Closes the top and rear of a hot-plug power module: a sheet channel with 0.8 walls, 86.4 wide, 190.5 long, 38.5 high when closed. Datum: left wall's outside (x), inlet panel's face (y), underside (z). 300,000 a year.

- Wall screw holes: y 67.2, z 32.9 and y 186, z 23.6 on both sides; y 4.5, z 32.9 on the right.
- Threaded tongue under the top: x 48.6, y −1.9.
- Fan: x 4.3 to 44.3, back to y 22.3, up to z 41.2.
- Fan panel: stands forward at y −7.5, from the left wall to x 53.5; the top closes the space behind it beside the fan.
- Grooved inlet, 19.8 x 27.3, centred x 66.4, z 19; the channel holds its left and lower sides, and its right side up to z 21.6.
- Spring leaf on the right wall, z 10.5 to 27.5, swings in to x 79.6 at the panel.
- Window in the right wall: y 16.8 to 26.8, z 18.6 to 30.3, to be shut above the leaf.
- Key slot, rear edge: x 15, 4.4 wide, 10 deep.
- Contact springs at x 14.4 and 32.4, y 35.4: two slots 4.8 x 1.4 each, 9.5 apart.
- Rear: 12 cm² open; circuit board below z 9.9.

At this volume a progressive die suits it: one piece of galvanised steel DX51D, 0.8 thick, with 0.7 inside radii and relieved corners.

Flanges and tabs lie inside the walls, so the outside keeps its width. The tabs and flanges carry collars drawn 1 mm inward, which gives the wall screws 1.8 of thread; the tongue's screw sits in a countersink in the top. The right flange ends at z 28, which is 0.5 above the spring leaf, and the panel beside the inlet stops at x 79.6 to let the leaf swing.

The front edge drops to z 32.85 and enters the inlet's groove, so closing the cover traps the inlet without a screw. The top is cut away round the fan, and a 25 degree lip rises towards the fan's rear edge.

Ten rear openings of 13.8 x 10 give 13.7 cm². The rear face ends at z 11.5, 1.6 above the board. The key slot is 10.5 deep and widens to 7 at its inner end.

The model, in FreeCAD:

```python
"""Cover."""

from math import cos, radians, tan
import FreeCAD as App
import Part
from FreeCAD import Vector

W, H, L = 86.4, 38.5, 190.5
T, R = 0.8, 0.7  # sheet, inside bend radius
MID, BEND, RELIEF = T / 2, R + T, R + 2 * T  # corners are relieved past the bends
INSET = T + 0.05
NOSE, NOSE_W = -7.5, 53.5  # the fan face stands ahead of the inlet face
BAY_END = 27.9
BAY_R = 45.2
RAMP_X, RAMP_Y, RAMP_ANGLE = (3.7, 44), (22.8, 27.3), 25  # a lip that rises to the fan's rear edge
BAY_NICK = (BAY_R, 46.4), (21.8, 22.8)
FLANGE_Z, FLANGE_Y = (29.5, 28), (10.5, L - 3)  # flanges of the cover; the right one shuts the window above the latch
TAB_L, SEAM_Z = 8.5, 21.7
HIGH_TAB = (29, H - RELIEF)
REAR_TAB = (19.6, 27.6)
NOTCH_X, NOTCH_W, NOTCH_HEAD, NOTCH_Y = 15, 4.4, 7, (180, 183.5)  # common-slot key notch
GRILLE_FOOT, GRILLE_Z, GRILLE_CELL, GRILLE_PITCH = 11.5, 24, (13.8, 10), (16, 11.8)  # the common-slot rear grille, five by two
M3 = 3
COLLAR_H = 1
CSK_D = 5.4
CSK_HOLE = 4.3
HIGH_SCREW = (4.5, H - 5.6)
MID_SCREW = (67.2, H - 5.6)
REAR_SCREW = (186, 23.6)
TOP_SCREW = (48.6, -1.9)
INLET_X = 66.4
INLET_Z = 19
INLET_BODY = (19.8, 27.3)
INLET_CUT = [(c - s / 2 - 0.2, c + s / 2 + 0.2) for c, s in zip((INLET_X, INLET_Z), INLET_BODY)]
LATCH_Z = 19
LATCH_W = 17
LATCH_STOP = 79.6
LATCH_GAP = (LATCH_Z - LATCH_W / 2 - 0.5, LATCH_Z + LATCH_W / 2 + 0.5)
CLIP_X = (14.4, 32.4)
CLIP_Y = 35.4
CLIP_SLOT = (4.8, 1.4)
CLIP_PITCH = 9.5
X, Y, Z = Vector(1, 0, 0), Vector(0, 1, 0), Vector(0, 0, 1)
FRONT, SIDE, PLAN = (X, Z, Y), (Y, Z, X), (X, Y, Z)  # two axes of the plane, then the third axis


def around(centre, size):
    return centre - size / 2, centre + size / 2


def block(x, y, z):
    """A box between three ranges."""
    size = [b - a for a, b in (x, y, z)]
    return Part.makeBox(*size, Vector(x[0], y[0], z[0]))


def rounded(box, axis):
    """The box with its edges along the axis filleted."""
    edges = [e for e in box.Edges if abs(e.tangentAt(e.FirstParameter).dot(axis)) > 0.99]
    return box.makeFillet(1, edges)


def fold(plane, corners, span):
    """Sheet bent along a middle line in the plane, as wide as the span on the third axis."""
    u, v, w = plane
    points = [Vector(*corner, 0) for corner in corners]

    def across(along):
        return Vector(-along.y, along.x, 0) * MID

    def place(point):
        return u * point.x + v * point.y + w * span[0]

    def line_to(a, b):
        return Part.LineSegment(place(a), place(b)).toShape()

    at = points[0] + across((points[1] - points[0]).normalize())
    edges = []
    # up one side of the sheet and back down the other
    for line in (points, points[::-1]):
        for before, corner, after in zip(line, line[1:], line[2:]):
            into, out = (corner - before).normalize(), (after - corner).normalize()
            half = into.getAngle(out) / 2
            setback = (R + MID) * tan(half)
            inward = (out - into).normalize()
            centre = corner + inward * ((R + MID) / cos(half))
            a = corner - into * setback + across(into)
            b = corner + out * setback + across(out)
            middle = centre - inward * (a - centre).Length
            edges.append(line_to(at, a))
            edges.append(Part.Arc(place(a), place(middle), place(b)).toShape())
            at = b
        end, turn = line[-1] + across(out), line[-1] - across(out)
        edges += [line_to(at, end), line_to(end, turn)]
        at = turn
    return Part.Face(Part.Wire(edges)).extrude(w * (span[1] - span[0]))


def collars(body, x, way, screws):
    """Collars drawn inward from the sheet whose outer face is at x."""

    def pins(d):
        return [Part.makeCylinder(d / 2, T + COLLAR_H, Vector(x, y, z), X * way) for y, z in screws]

    return body.fuse(pins(M3 + T)).cut(pins(M3))


top, inner, edge = H - MID, INSET + MID, INSET + RELIEF
rise = (RAMP_Y[1] - RAMP_Y[0]) * tan(radians(RAMP_ANGLE))
sheet_z = (H - T, H)

# top, with the upper half of the inlet face and the rear grille
cover = fold(SIDE, [(MID, INLET_CUT[1][1]), (MID, top), (10, top)], (INLET_CUT[0][0] + 0.2, W - edge))
cover = cover.fuse([
    fold(SIDE, [(L - 10, top), (L - MID, top), (L - MID, GRILLE_FOOT)], (edge, W - edge)),
    fold(FRONT, [(inner, FLANGE_Z[0]), (inner, top), (W - inner, top), (W - inner, FLANGE_Z[1])], FLANGE_Y),
])
cover = cover.cut([
    block((0, BAY_R), (0, BAY_END), (0, H)),
    block((0, edge), (0, BAY_END + 1), (0, H)),
])
cover = cover.fuse([
    block((BAY_R, W - T - 0.2), (RELIEF, FLANGE_Y[0] - 1), sheet_z),
    block((BAY_R, W - edge), (RELIEF, FLANGE_Y[0]), sheet_z),
    block((BAY_R, NOSE_W - T), (NOSE + MID, RELIEF), sheet_z),
    block((BAY_R, INLET_CUT[0][0] - T), (MID, RELIEF), sheet_z),
    fold(SIDE, [(RAMP_Y[0], top + rise), (RAMP_Y[1], top), (BAY_END + 1, top)], RAMP_X),
])

# tabs that lie inside the walls
cover = cover.fuse([
    fold(PLAN, [(INLET_CUT[0][1], MID), (W - inner, MID), (W - inner, TAB_L)], HIGH_TAB),
    block((INLET_CUT[0][1], LATCH_STOP), (0, T), (SEAM_Z + 0.1, HIGH_TAB[1])),
    block((INLET_CUT[0][1], W - INSET - BEND), (0, T), (LATCH_GAP[1], HIGH_TAB[1])),
    fold(PLAN, [(inner, L - TAB_L), (inner, L - MID), (W - inner, L - MID), (W - inner, L - TAB_L)], REAR_TAB),
])

grille = [
    rounded(block(around(W / 2 + i * GRILLE_PITCH[0], GRILLE_CELL[0]), (L - T, L), around(z, GRILLE_CELL[1])), Y)
    for i in range(-2, 3)
    for z in around(GRILLE_Z, GRILLE_PITCH[1])
]
cover = cover.cut(grille)

cut_z = (H - 6, H)
clips = [
    block(around(x, CLIP_SLOT[0]), around(y, CLIP_SLOT[1]), cut_z)
    for x in CLIP_X
    for y in around(CLIP_Y, CLIP_PITCH)
]
mouth = Part.Ellipse(Vector(NOTCH_X, L, H), NOTCH_HEAD / 2, 3).toShape()
cover = cover.cut(block(around(NOTCH_X, NOTCH_W), (NOTCH_Y[1] - 1, L), cut_z))
cover = cover.cut(rounded(block(around(NOTCH_X, NOTCH_HEAD), NOTCH_Y, cut_z), Z))
cover = cover.cut(Part.Face(Part.Wire([mouth])).extrude(Vector(0, 0, -6)))
cover = cover.cut(block(*BAY_NICK, cut_z))
cover = cover.cut(clips)

cover = collars(cover, W - INSET, -1, [HIGH_SCREW, MID_SCREW, REAR_SCREW])
cover = collars(cover, INSET, 1, [MID_SCREW, REAR_SCREW])
screw, down = Vector(*TOP_SCREW, H), Vector(0, 0, -1)
cover = cover.cut(Part.makeCylinder(CSK_HOLE / 2, 2 * T, screw, down))
cover = cover.cut(Part.makeCone(CSK_D / 2, 0, CSK_D / 2, screw, down))

result = cover.removeSplitter()
Part.show(result)
```
